- Front cover for a robot's thigh and knee. One shape serves both legs; 200 a year.
- Datum: the middle of the knee axis; y points back, z up.
- The rear cover meets it at y = 0. It is fixed to the leg and can hold this one.
- The knee drive lies along the knee axis. With its bracket it has a radius of 42.5 and is 70 long.
- The bracket runs on up inside the thigh to z = 139. Its front lies 35 ahead of the knee axis at z = 24, 38 at z = 32, 43 at z = 73 and 45 from z = 115 up; its back lies at most 17 behind. Sideways it reaches from x = -27 to 30, and above z = 73 only to 26; a band from 29 ahead to 1 behind reaches x = -34.5. Over it lies a drive of Ø82 about the thigh's axis.
- Discs of Ø95 turn with the shin, from 35.2 outward on both sides.
- The shin's cover swings round the knee at radius 47, through 148°.
- Above z = 147.4 another cover turns about the thigh's axis, 14 ahead of the knee. Its edge is round, radius about 52.
- No screws may show from the front. Knocks only.

The cover has to join two round shapes that lie square to each other: a barrel about the knee and a thigh that ends in a circle.

The barrel has a radius of 45, so 2 mm remain to the shin's cover as it swings, and 0.5 at the raised rims on its ends. With a wall of 2.2 the inside is 42.8, just clear of the drive's bracket. The barrel ends at 34.6 on each side, 0.6 from the discs. At the top the section is nearly a circle about the thigh's axis, so the edge stays flush as the upper cover turns, with a gap of 0.8.

The thigh's skin runs out on the barrel in a tongue that widens upward from a round end and is 47 wide 6 above it, with a groove 1.5 wide and 1 deep round it. Under the groove 1.2 of wall is left.

Three bosses inside take thread-forming 2.9 screws through the rear cover, so the front stays plain. It is sintered from PA12 and painted; for 200 a year a mould would not pay.

The part in CadQuery (millimetres):

```python
"""Thigh cover front."""

import math
import cadquery as cq

HIP_Z = 682
KNEE_Z = 412
THIGH_SEAM = 123
WALL, SEAM = 2.2, 0.8  # covers, and the gap between two that turn on each other
THIGH = [(-8, 33, -48.5, 12, 2.8), (20, 37, -50.5, 17, 2.8), (52, 41, -54, 21, 3), (102, 47.3, -61.8, 23, 2.7), (120, 49, -63.5, 24.5, 2.7), (136, 50.4, -64.9, 32, 2.3), (150, 51.5, -66, 38, 2.1)]  # from the knee
KNEE_BARREL_R = 45
KNEE_DISC_R = 47.5
TONGUE_END, TONGUE_GROOVE = 4, (1.5, 1)  # the thigh runs out on the knee barrel, with a groove round it: wide and deep
LARGE_LENGTH, LARGE_FLOOR = 64, 5.5


def section(z, half, front, back, n, count=32):
    """A closed superellipse at height z, of fullness n; its seam lies at the middle of the back."""
    bend = lambda v: math.copysign(abs(round(v, 12)) ** (2 / n), v)
    turns = [k * math.pi / 360 for k in range(721)]
    fine = [(half * bend(math.sin(t)), (front + back) / 2 + (back - front) / 2 * bend(math.cos(t))) for t in turns]
    run = [0]
    for a, b in zip(fine, fine[1:]):
        run.append(run[-1] + math.dist(a, b))
    points, i = [], 0
    for k in range(count):
        s = run[-1] * k / count
        while run[i + 1] <= s:
            i += 1
        t = (s - run[i]) / (run[i + 1] - run[i])
        points.append(cq.Vector(*(a + (b - a) * t for a, b in zip(fine[i], fine[i + 1])), z))
    return cq.Wire.assembleEdges([cq.Edge.makeSpline(points, periodic=True, parameters=list(range(count + 1)))])


def even(rows):
    """Rows at even steps, on curves that pass through the given ones and never overshoot them."""
    steps = [math.hypot(b[0] - a[0], max(abs(v - u) for u, v in zip(a[1:4], b[1:4]))) for a, b in zip(rows, rows[1:])]
    rates = [[(v - u) / h for u, v in zip(a, b)] for a, b, h in zip(rows, rows[1:], steps)]
    slopes = [rates[0], *([2 * p * q / (p + q) if p * q > 0 else 0 for p, q in zip(a, b)] for a, b in zip(rates, rates[1:])), rates[-1]]
    out, count = [], 2 * len(rows)
    for i in range(count):
        s, k = i * sum(steps) / (count - 1), 0
        while k < len(steps) - 1 and s > steps[k]:
            s, k = s - steps[k], k + 1
        t, h = s / steps[k], steps[k]
        out.append([(1 + 2 * t) * (1 - t) ** 2 * a + t * (1 - t) ** 2 * h * p + t * t * (3 - 2 * t) * b + t * t * (t - 1) * h * q for a, b, p, q in zip(rows[k], rows[k + 1], slopes[k], slopes[k + 1])])
    return out


def hull(rows, inset=0.0):
    """The smooth solid through rows, or the one that lies inset inside it, with every row at its height."""
    rows, out = even(rows), []
    for k, row in enumerate(rows):
        a, b = rows[max(k - 1, 0)], rows[min(k + 1, len(rows) - 1)]
        half, front, back = (inset / math.cos(math.atan2(b[i] - a[i], b[0] - a[0])) for i in (1, 2, 3))
        out.append(section(row[0], row[1] - half, row[2] + front, row[3] - back, row[4]))
    return cq.Workplane(obj=cq.Solid.makeLoft(out))


FAR = 200
THIGH_TIES = [(34, 79), (38, 125), (-42, 130)]
TIE = 2.9


def tongue(inset):
    """The outline of the thigh from the front, rounded where it runs out on the barrel."""
    x, z = 23.5 - inset, TONGUE_END + inset
    return (
        cq.Workplane("XZ")
        .polyline([(x, z), (70, 96), (70, FAR), (-70, FAR), (-70, 96), (-x, z)])
        .close()
        .extrude(FAR, both=True)
        .edges("|Y")
        .edges("<Z")
        .fillet(28 - inset)
    )


def rod_x(r, half):
    return cq.Workplane("YZ").circle(r).extrude(half, both=True)


half, r = (LARGE_LENGTH + LARGE_FLOOR + 0.5) / 2 - 0.4, KNEE_BARREL_R

# knee barrel, with a raised rim at each end
barrel = (
    cq.Workplane("XY")
    .polyline([(-half, 0), (-half, r + 1.5), (3.5 - half, r + 1.5), (4.5 - half, r), (half - 4.5, r), (half - 3.5, r + 1.5), (half, r + 1.5), (half, 0)])
    .close()
    .revolve(360, (0, 0, 0), (1, 0, 0))
)
groove = (
    tongue(-TONGUE_GROOVE[0])
    .intersect(cq.Workplane("XY").box(2 * (half - 5), FAR, 2 * FAR).translate((0, -FAR / 2, 0)))
    .cut(tongue(0.3))
    .cut(rod_x(r - TONGUE_GROOVE[1], FAR))
)
skin = hull(THIGH).intersect(tongue(0)).union(barrel.cut(groove))

# the room inside, with the screw bosses left standing
bosses = cq.Workplane("XZ").pushPoints(THIGH_TIES).circle(2.9 * TIE / 2).extrude(FAR, both=True)
room = hull(THIGH, WALL).intersect(tongue(WALL)).union(rod_x(r - WALL, half + 1)).cut(bosses)

# clearance for the knee discs
disc = cq.Workplane("YZ", origin=(half, 0, 0)).circle(KNEE_DISC_R + 1).extrude(FAR)

# the front half, up to the seam in the thigh
top = HIP_Z - THIGH_SEAM - KNEE_Z - SEAM / 2
front = cq.Workplane("XY").box(2 * FAR, FAR, FAR + top, centered=(True, False, False)).translate((0, -FAR, -FAR))

# pilot holes for thread-forming screws in nylon
pilots = cq.Workplane("XZ").pushPoints(THIGH_TIES).circle(round(0.8 * TIE, 1) / 2).extrude(3.6 * TIE)

result = skin.cut(room).cut(disc).cut(disc.mirror("YZ")).intersect(front).cut(pilots)
```
